- The bar on which a seated operator's feet rest, across the full width of a cabinet stand.
- Datum: the middle of the bar.
- Ends: two upright steel ears, with inner faces 642 mm either side of the datum. Each has a flat area of at least 17 mm radius round the bar's axis, for the bar and its joint.
- Load: 800 N at the middle, with no permanent set at 1.25 times that.
- A bought clip-on tread for round bars, 1,000 mm long, covers most of it.
- The ears close its ends, and the footrest is oven-heated after joining, so it must have no sealed hollow.
- Wiped with disinfectant; 600 a year.

Taking the ends as pinned, which is the worst case for the bar, 1,000 N at the middle gives 1,000 x 1,284 / 4 = 321 Nm. A 25 mm tube with a 4 mm wall has a section modulus of 1,206 mm³, so the stress is 266 MPa. S235 would yield, so the bar is S355. It yields at about 1,330 N. At 800 N it springs 11 mm, which I accept for a footrest.

The 25 mm diameter suits a clip-on tread and leaves at least 4.5 mm of flat ear round it for a fillet weld.

The tube is sawn square to 1,284 mm, the distance between the ears. Welding shuts both ends, so a 4 mm vent is drilled 20 mm from each, on the underside. There it is out of sight, and the bending is close to nothing. The bar is powder coated once its ears are on.

CAD program (FreeCAD, mm):

```python
"""Footrest bar."""

import FreeCAD as App
import Part
from FreeCAD import Vector

BAR_D = 25
BAR_WALL = 4  # in S355 it bears an adult who steps on its middle
BAR_L = 1284
VENT_D = 4
VENT_FROM_END = 20

start = Vector(-BAR_L / 2, 0, 0)
along = Vector(1, 0, 0)
bar = Part.makeCylinder(BAR_D / 2, BAR_L, start, along).cut(
    Part.makeCylinder(BAR_D / 2 - BAR_WALL, BAR_L, start, along)
)

# from below the bar up to its axis, through the lower wall only
vent_x = BAR_L / 2 - VENT_FROM_END
vents = [
    Part.makeCylinder(VENT_D / 2, BAR_D, Vector(x, 0, -BAR_D))
    for x in (-vent_x, vent_x)
]

result = bar.cut(vents)
Part.show(result)
```
